- Body of a push-in fitting for 8 mm tube, two to a valve: 400,000 a year.
- Heights in mm from the top of the valve's port block.
- Below: a socket 12 wide and 6 deep, sealed by a 9.3 x 1.5 O-ring.
- From 0 to 1: a retaining plate with a 10.4 wide fork must hold the shell down. The next fitting stands 15.2 away.
- The tube stops at −1.1. A 7.7 x 1.2 O-ring seals it.
- A gripper ring, 12.7 wide and 0.1 thick, lies at 8.5. Its teeth hang to 4.7 inside a circle of 11.9.
- A plastic guide snaps in above it: skirt 12.8 wide, with a bead of 13.4 between 9.2 and 10.2, and a flange from 11.2 up.
- Load through the guide's bead: 100 N of pull and 50 mm² x 0.7 = 35 N of air at 7 bar.
- Any turning is done in one chucking.

Every surface of the shell is round and on one axis, so it is turned from free-cutting brass bar. The mouth faces outward in the chuck. Both inner grooves and the whole outside are then cut in one chucking, and nickel plating follows.

- **Stem:** 11.85 mm, with a 9.6 mm groove that squeezes its O-ring by 20%.
- **Neck:** 10.2 mm wide and 1.2 mm high, for the 1 mm plate.
- **Head:** 14.3 mm, which leaves 0.9 mm to the next fitting.
- **Tube's bore:** 8.25 mm guides the tube to a shoulder, and a 6 mm way carries the air on. The seal's groove is 10 mm wide, for 17% squeeze on the tube.
- **Mouth:** a ledge at 8.5 mm carries the gripper. The groove above takes the guide's bead, and the flared edge helps it in.

The wall is thinnest outside that groove, at 0.45 mm. Its 19.6 mm² carries 135 N, or 7 MPa, which brass bears easily.

The model, in CadQuery:

```python
"""Fitting shell."""

import cadquery as cq

LEAD_IN = 0.3
SOCKET_D, SOCKET_DEPTH, FORK_W = 12, 6, 10.4
TUBE_BORE, TUBE_DEPTH, ORIFICE = 8.25, 18.5, 6  # push-in for 8 mm tube, ISO 14743
SHELL_D = 14.3
SHELL_Z = (1.2, 11.1)
COLLAR_TOP = 17.4
SKIRT_D = 12.8
GRIP_Z = 8.5
TEETH_ROOM = (11.9, 4.2)  # diameter, floor
SEAL_GROOVE, BEAD_GROOVE, SHELL_GROOVE = (10, 2, 3.5), (13.4, 9.2, 10.2), (9.6, -4.6, -2.6)  # diameter, from, to


def turned(profile):
    """A solid of revolution about Z from (radius, height) corners."""
    return cq.Workplane("XZ").polyline(profile).close().revolve(360, (0, 0, 0), (0, 1, 0))


SHELL_NECK = FORK_W - 0.2
SHELL_STEM = SOCKET_D - 0.15
SHELL_END = -SOCKET_DEPTH
SHELL_BEVEL = 0.6

rim, neck, stem, stop = SHELL_D / 2, SHELL_NECK / 2, SHELL_STEM / 2, COLLAR_TOP - TUBE_DEPTH
(low, top), (room, floor) = SHELL_Z, TEETH_ROOM
groove = lambda r, d, a, b: [(r, a), (d / 2, a), (d / 2, b), (r, b)]
outside = [(stem - LEAD_IN, SHELL_END), (stem, SHELL_END + LEAD_IN), *groove(stem, *SHELL_GROOVE), (stem, 0), (neck, 0), (neck, low),
           (rim - SHELL_BEVEL, low), (rim, low + SHELL_BEVEL), (rim, top)]
inside = [(ORIFICE / 2, SHELL_END), (ORIFICE / 2, stop), (TUBE_BORE / 2, stop), *groove(TUBE_BORE / 2, *SEAL_GROOVE), (TUBE_BORE / 2, floor),
          (room / 2, floor), (room / 2, GRIP_Z), (SKIRT_D / 2, GRIP_Z), *groove(SKIRT_D / 2, *BEAD_GROOVE), (SKIRT_D / 2, top - SHELL_BEVEL), (BEAD_GROOVE[0] / 2, top)]

result = turned(outside + inside[::-1])
```
